This is the inner half of a track's housing on a window cleaning robot. It carries the gear motor and one end of the idler's pin. The track's pocket is open to a 2.8 kPa vacuum below, so the housing must be tight elsewhere.

Datum: midway between the axles, on the motor's mounting face; x along the track, y away from the glass, z toward the other half.
- Motor at x 25: bush 10 x 0.8 mm, shaft 6 mm, M3 screws at x 0 and 33, y ±9; 0.7 N m at most.
- Idler pin: 4 mm at x -25, starting at z 2.
- Wheels start at z 5; the belt's tread runs at radius 22.5 mm, from z 7 to 22.
- Other half: meets at z 14.5, with 2.9 mm screws at (±45.3, 20.3).
- Chassis: foam at y -14.5; screw bosses end at y -0.5, at x ±59, z 9.5.

The track presses on the glass with 27 N. 60,000 a year.

The wall follows the belt: round over both wheels at 26.2 mm outside and 2.2 mm thick, which leaves 1.5 mm round the tread at the split and, with the pocket's draft, 1.37 mm at the tread's edge next to the motor. It is open toward the glass and ends flat on the foam. ABS is stiff enough. At 0.7 N m the motor's screws, 33 mm apart, see about 0.7 / 0.033 = 21 N.

A 10.3 mm recess centres the motor's bush, so the shaft lines up with the wheel. Round the shaft a 12 mm boss rises to 0.2 mm from the drive wheel and takes its side thrust. The idler's pin is pressed into a boss, 2.9 mm deep, and the closed floor behind it keeps both pin and vacuum in.

A tongue, 1 mm thick and 1.2 mm high, runs along the split and seals it against the other half. The mould parts there. Two ears carry the load to the chassis; their holes lie across the draw and take the only slide.

The part in build123d (millimetres):

```python
"""Track inner shell."""

import math
from build123d import *

WALL = 2.2
DRAFT, FINE_DRAFT = 1, 0.6  # degrees: the pocket's inside; the wall's outside, ears and bosses
GAP, LEAD, LAND = 0.2, 0.4, 2.8  # slip between mouldings, lead-in chamfers, length of a seat without draft
BOSS_D = 6.2
PILOT = 2.2
CLEAR = 3.3
EAR_T = 2.5
PILOT_DEPTH = 8.5
TRACK_R = 22.5
WHEELBASE = 50
WHEEL_Z = 5
AXLE_D = 4
CASE_R = 26.2
CASE_SPLIT = 14.5
CASE_FOOT_Z = 8
CASE_LUGS = [(-45.3, 20.3), (45.3, 20.3)]
TRACK_EAR_X, TRACK_EAR_Y, EAR_Z = 59, 5, 22
WORM_SHAFT = 6
WORM_HOLES = [(x, y) for x in (-25, 8) for y in (-9, 9)]  # for the motor's M3 screws, measured from its shaft
CUT, KEEP, ASIDE = Mode.SUBTRACT, Mode.INTERSECT, Mode.PRIVATE


def slope(angle):
    return math.tan(math.radians(angle))


def turned(*profile):
    """A solid of revolution about z from (radius, z) corners."""
    return Solid.revolve(Face(Wire.make_polygon([(r, 0, z) for r, z in profile])), 360, Axis.Z)


def disc(d, z0, z1):
    return Solid.make_cylinder(d / 2, abs(z1 - z0), Plane.XY.offset(min(z0, z1)))


def post(d, root, tip, angle=FINE_DRAFT):
    """A drafted boss or core, d across at its tip."""
    return turned((0, root), (d / 2 + abs(tip - root) * slope(angle), root), (d / 2, tip), (0, tip))


def bore(d, mouth, floor, lead=LEAD):
    """A cored hole: a lead-in at its mouth, then draft, and a straight land at its floor."""
    inward, taper = math.copysign(1, floor - mouth), max(abs(floor - mouth) - lead - LAND, 0)
    r = d / 2 + taper * slope(FINE_DRAFT)
    land = [(d / 2, floor - inward * LAND)] if taper else []
    return turned((0, mouth), (r + lead, mouth), (r, mouth + inward * lead), *land, (d / 2, floor), (0, floor))


def drafted(sketch, root, tip, angle=DRAFT):
    """The sketch extruded from root to tip, its sides leaning in toward the tip."""
    prisms = [Solid.extrude(face.moved(Pos(0, 0, root)), (0, 0, tip - root)) for face in sketch.faces()]
    if not angle:
        return prisms
    neutral = Plane((0, 0, root), z_dir=(0, 0, tip - root))
    return [p.draft([f for f in p.faces() if abs(f.normal_at().Z) < 0.5], neutral, angle) for p in prisms]


def slab(w, l, root, tip, r=0, angle=FINE_DRAFT, turn=0):
    """A drafted block, rib or pocket, w x l at its root, with corners of radius r."""
    with BuildSketch(mode=ASIDE) as plan:
        RectangleRounded(w, l, r, rotation=turn) if r else Rectangle(w, l, rotation=turn)
    return drafted(plan.sketch, root, tip, angle)[0]


def ears(x, seat, root, tip, z):
    """A drafted bar along x that lies on y = seat; its two screws stand at +-x and z."""
    return Pos(0, seat + EAR_T / 2) * slab(2 * x + 7.4, EAR_T + 2 * abs(z - root) * slope(FINE_DRAFT), root, tip)


def ear_holes(x, seat, z):
    return [Plane((side * x, seat - 1, z), z_dir=(0, 1, 0)) * disc(CLEAR, 0, EAR_T + 2) for side in (-1, 1)]


AXLES = [(WHEELBASE / 2, 0), (-WHEELBASE / 2, 0)]  # drive wheel, idler
TRACK_SEAT = EAR_Z - TRACK_R


def case_outline(inset):
    """A half shell's side: round over both wheels, open toward the glass."""
    r, foot = CASE_R - inset, CASE_FOOT_Z - TRACK_R - 2 * bool(inset)
    with BuildSketch(mode=ASIDE) as side:
        with Locations((0, (r + foot) / 2)):
            Rectangle(WHEELBASE + 2 * r, r - foot)
        fillet(side.vertices().group_by(Axis.Y)[-1], r)
    return side.sketch


def track_half(back, floor):
    """What both half shells share: the wall from the split to the back, and two ears."""
    way = math.copysign(1, back - CASE_SPLIT)
    with BuildPart() as half:
        add(drafted(case_outline(0), CASE_SPLIT, back, FINE_DRAFT))
        add(ears(TRACK_EAR_X, TRACK_SEAT, CASE_SPLIT, CASE_SPLIT + way * (TRACK_EAR_Y + 4), CASE_SPLIT + way * TRACK_EAR_Y))
        add(drafted(case_outline(WALL), CASE_SPLIT, floor), mode=CUT)
        add(ear_holes(TRACK_EAR_X, TRACK_SEAT, CASE_SPLIT + way * TRACK_EAR_Y), mode=CUT)
    return half.part


with BuildPart() as shell:
    add(track_half(0, 2))
    with BuildSketch(mode=ASIDE) as tongue:  # seals the split
        add(case_outline(WALL - 1))
        add(case_outline(WALL), mode=CUT)
        add(case_outline(0), mode=KEEP)
    add(drafted(tongue.sketch, CASE_SPLIT, CASE_SPLIT + 1.2, 3))
    with Locations(*CASE_LUGS):
        add(post(BOSS_D, CASE_SPLIT, CASE_SPLIT - PILOT_DEPTH))
        add(bore(PILOT, CASE_SPLIT, CASE_SPLIT - PILOT_DEPTH, 0.3), mode=CUT)
    with Locations(AXLES[1]):
        add(disc(AXLE_D + 4, 2, WHEEL_Z - 0.1))
        add(bore(AXLE_D - 0.05, WHEEL_Z - 0.1, 2), mode=CUT)
    with Locations(AXLES[0]):
        add(disc(12, 2, WHEEL_Z - GAP))  # takes the wheel's side thrust
        add(bore(10.3, 0, 1, 0.3), mode=CUT)  # centres the gear motor's bush
        add(disc(WORM_SHAFT + 1.2, 1, WHEEL_Z), mode=CUT)
        with Locations(*WORM_HOLES):
            add(disc(3.4, 0, 2), mode=CUT)

result = shell.part
```
